- **Job:** the floor of a slide-in mains supply. It carries two circuit boards and is the earth point for the whole case.
- **Datum:** centre of the module's front face at the bay floor; x across, y back, z up, in mm.
- **Front plate:** its 0.91 thick flange lies under the floor back to y 12, upper face at z 1.1. M3 screws come from below at x -60, 0 and 60, y 7.
- **Cover:** inner side faces at x ±76.09, air slots and corner tabs from z 14 up, rear wall's inner face at y 109.09. Two hooks, 5 wide and 0.91 thick, bend in under the floor at x ±57.5 and widen there to pads 10 square, with M3 screws from below at y 100. The cover must be earthed along its sides.
- **Boards:** undersides at z 6.1. M3 fixings at (±66, 32), (±66, 88), (-1, 32), (24, 80.5) and (66, 99.25); M2.5 at (±24.13, 102.79).
- **Earth:** M4 ring lug at (58, 17).
- **Load:** 45 N forward through the M2.5 pair at each docking.
- **Use:** slides on the bay floor; dry indoor air.
- **Quantity:** 4,000 a year.

The floor has to hold threads and board supports, slide, and earth the cover.

I use galvanised steel, 1.21 mm thick, because clinched standoffs need about 1 mm or more. It is turret-punched, embossed and bent, and stays unpainted so that the lug and cover touch conducting metal.

- **Runners:** two, at x ±46, each 1.1 high with a flat 3 x 88. They hold the 0.91 layers under the floor 0.19 clear of the bay. Their 45 degree ends act as ramps, and their height stays below the sheet's thickness.
- **Walls:** they end at z 13.6, which leaves the cover's slots open and 0.4 under its tabs. They also stand 0.4 inside the cover's sides.
- **Dimples:** four on each wall, 0.7 high, bridge that side gap to earth the cover along its sides. At 0.4 high they would only just touch it, without any press, and a bending error of 0.2 could open the contact. At 0.7 each springs the cover's side out by 0.3. The safety earth doesn't rest on them: the two hook screws clamp the cover to the bare floor.
- **Rear notches:** 8 wide and 1.5 deep, they clear the bends of the cover's hooks.
- **Holes:** fourteen of 4.2 take the standoffs and clinch nuts; one of 4 takes the earth stud.

CAD program (CadQuery, mm):

```python
"""Tray."""

import cadquery as cq

T = 0.91  # sheet of faceplate and cover
FLOOR_SCREWS = [(x, 7) for x in (-60, 0, 60)]
RUNNER_H = 1.1  # the module slides on two runners under the tray
CLINCH_HOLE = 4.2
BODY_W, BODY_FRONT, BODY_BACK = 154, 1.6, 110
SEAM = 0.3  # between the side walls and the rear wall
SIDE_BACK = BODY_BACK - T - SEAM
TAB_Z = 14
HOOK_XS, HOOK_W = (-57.5, 57.5), 5
HOOK_NECK, HOOK_PAD = 5, 10  # under the floor each hook widens to a square pad
HOOK_L = HOOK_NECK + HOOK_PAD
HOOK_SCREWS = [(x, BODY_BACK - HOOK_L + HOOK_PAD / 2) for x in HOOK_XS]  # they hold the cover on the earthed tray
RELIEF_W = 1.5
TRAY_T = TRAY_BEND = 1.21
PLAY = 0.4  # to the cover's side walls, and to its corner tabs, which stop on the tray's walls
TRAY_W, TRAY_TOP = BODY_W - 2 * (T + PLAY), TAB_Z - PLAY
RUNNER_XS, RUNNER_Y, RUNNER_W, RUNNER_L, RUNNER_R = (-46, 46), 60, 3, 88, 1
DIMPLE_D, DIMPLE_YS, DIMPLE_Z = 2, (17.5, 42.5, 67.5, 92.5), 9.5  # they bear on the cover's side walls
DIMPLE_H = PLAY + 0.3  # each springs the cover's side out by 0.3, so that bending errors don't open the contact
HOOK_GAP = (HOOK_W + 2 * RELIEF_W, 1.5)
STANDOFF_D = 4.2
EARTH_AT = (58, 17)
EARTH_D = 4
CONVERTER_Y = 60
CONVERTER_HOLES = [(x, y) for x in (-66, 66) for y in (-28, 28)] + [(-1, -28), (24, 20.5)]  # the last also earths the board's two heat sinks
GRID = 2.54
SOCKET_HOLES = [(-9.5 * GRID, GRID), (9.5 * GRID, GRID)]
OUTPUT_Y = 99.25
OUTPUT_HOLE = (66, 0)
SOCKET_Y = 1
OUTPUT_SOCKET_HOLES = [(x, y + SOCKET_Y) for x, y in SOCKET_HOLES]
M3_POSTS = [(x, y + CONVERTER_Y) for x, y in CONVERTER_HOLES] + [(OUTPUT_HOLE[0], OUTPUT_Y)]
SOCKET_POSTS = [(x, y + OUTPUT_Y) for x, y in OUTPUT_SOCKET_HOLES]


def trough(width, bottom, radius):
    """A block as long as the tray and up to its top, with rounded lower edges."""
    return (
        cq.Workplane(origin=(0, BODY_FRONT, bottom))
        .box(width, SIDE_BACK - BODY_FRONT, TRAY_TOP - bottom, centered=(True, False, False))
        .edges("|Y and <Z")
        .fillet(radius)
    )


def emboss(top, root, high):
    """A form that rises from z = 0 at 45 degrees, from the outlines of its top and its root."""
    return cq.Workplane().placeSketch(root, top.moved(cq.Location((0, 0, high)))).loft().val()


runner = emboss(
    *[
        cq.Sketch().rect(RUNNER_W + 2 * h, RUNNER_L + 2 * h).vertices().fillet(RUNNER_R + h)
        for h in (0, RUNNER_H)
    ],
    RUNNER_H,
)
dimple = emboss(cq.Sketch().circle(DIMPLE_D / 2), cq.Sketch().circle(DIMPLE_D / 2 + DIMPLE_H), DIMPLE_H)
forms = [(runner, cq.Location((x, RUNNER_Y, RUNNER_H), (180, 0, 0))) for x in RUNNER_XS]
forms += [
    (dimple, cq.Location((s * TRAY_W / 2, y, DIMPLE_Z), (0, s * 90, 0)))
    for s in (-1, 1)
    for y in DIMPLE_YS
]

tray = trough(TRAY_W, RUNNER_H, TRAY_BEND + TRAY_T).cut(
    trough(TRAY_W - 2 * TRAY_T, RUNNER_H + TRAY_T, TRAY_BEND)
)
for form, place in forms:
    tray = tray.union(form.moved(place))
    tray = tray.cut(form.moved(place * cq.Location((0, 0, -TRAY_T))))

tray = (
    tray.copyWorkplane(cq.Workplane(origin=(0, 0, RUNNER_H)))
    .pushPoints(M3_POSTS + SOCKET_POSTS)
    .circle(STANDOFF_D / 2)
    .cutBlind(TRAY_T)
    .pushPoints(FLOOR_SCREWS + HOOK_SCREWS)
    .circle(CLINCH_HOLE / 2)
    .cutBlind(TRAY_T)
    .pushPoints([EARTH_AT])
    .circle(EARTH_D / 2)
    .cutBlind(TRAY_T)
    .pushPoints([(x, SIDE_BACK - HOOK_GAP[1] / 2) for x in HOOK_XS])
    .rect(*HOOK_GAP)
    .cutBlind(TRAY_T)
)

result = tray
```
